When a small quadcopter's body is out of its cage, it has to stand on the bench without resting on its motors. This piece is what it stands on. It is glued under a cross-shaped plate with legs on the diagonals, 17 mm wide and 65 mm long from the centre, and a 46 mm square window for air and tools. Hollow sides of 42 mm radius join the legs round the window. At the rear the plate also has a tongue, 24 mm wide and reaching 40.5 mm from the centre; a tab stands 1 mm out below it, 35 mm from the centre, and must stay free. The motors hang at 108 mm on the same diagonals, and their undersides are 3.4 mm above the plate's underside. Screw heads 3.8 mm across sit under the plate at 36.5 and 43.5 mm on every diagonal and must stay within reach of a key. The body weighs about 0.38 kg and is put down by hand. We build five a year.

Firm EVA foam weighs little and takes a careless setting-down without passing the knock to the plate. The pad is 24 mm thick, which lifts the motors 24 + 3.4 = 27 mm off the bench, enough to clear a stray tool or lead.

It repeats the plate's cross and window, so it is glued over the whole cross and blocks neither air nor key. It leaves the end of the rear tongue bare, and its edge stays 4 mm clear of the tab. The four legs offer more than 2,000 mm² of sole, and 3.7 N of weight presses it with less than 2 kPa.

The outline is laser-cut. Eight 4.5 mm holes give the 3.8 mm screw heads and a key a clear way. They are too narrow for the beam through foam this thick, so they are drilled.

CAD program (FreeCAD, mm):

```python
"""Pad. Z is up from its sole; the plate's underside is at z = 24."""

import math
import FreeCAD as App
import Part
from FreeCAD import Vector

DOWEL_AT, SCREW_AT = 36.5, 43.5
PAD_REACH, PAD_W, PAD_WAIST_R, PAD_T, PAD_HOLE = 65, 17, 42, 24, 4.5
BELLY_WINDOW, BELLY_CORNER = 46, 8  # through plate and pad, for air and tools
ARM_CORNER = 5

Z = Vector(0, 0, 1)


def belly_outline():
    """The cross with hollow sides that the plate and the pad share."""
    side = PAD_W / 2
    waist = side + PAD_WAIST_R  # where the hollow runs into the arm's side
    end = PAD_REACH - ARM_CORNER
    flat = side - ARM_CORNER
    bulge = ARM_CORNER * math.sqrt(0.5)
    hollow = waist - PAD_WAIST_R * math.sqrt(0.5)

    # one arm along +X, and the hollow that leads to the next arm
    arm = [
        Part.LineSegment(Vector(waist, -side, 0), Vector(end, -side, 0)),
        Part.Arc(Vector(end, -side, 0), Vector(end + bulge, -flat - bulge, 0), Vector(PAD_REACH, -flat, 0)),
        Part.LineSegment(Vector(PAD_REACH, -flat, 0), Vector(PAD_REACH, flat, 0)),
        Part.Arc(Vector(PAD_REACH, flat, 0), Vector(end + bulge, flat + bulge, 0), Vector(end, side, 0)),
        Part.LineSegment(Vector(end, side, 0), Vector(waist, side, 0)),
        Part.Arc(Vector(waist, side, 0), Vector(hollow, hollow, 0), Vector(side, waist, 0)),
    ]
    edges = []
    for heading in (45, 135, 225, 315):
        edges += [curve.toShape().rotated(Vector(0, 0, 0), Z, heading) for curve in arm]
    return Part.Face(Part.Wire(edges))


cross = belly_outline()
pad = cross.extrude(Vector(0, 0, PAD_T))

window = Part.makeBox(BELLY_WINDOW, BELLY_WINDOW, PAD_T, Vector(-BELLY_WINDOW / 2, -BELLY_WINDOW / 2, 0))
uprights = [e for e in window.Edges if e.BoundBox.ZLength > PAD_T / 2]
cutters = [window.makeFillet(BELLY_CORNER, uprights)]

for at in (DOWEL_AT, SCREW_AT):
    for heading in (45, 135, 225, 315):
        a = math.radians(heading)
        centre = Vector(at * math.cos(a), at * math.sin(a), 0)
        cutters.append(Part.makeCylinder(PAD_HOLE / 2, PAD_T, centre))  # ways to the screws under the plate

result = pad.cut(cutters)
Part.show(result)
```
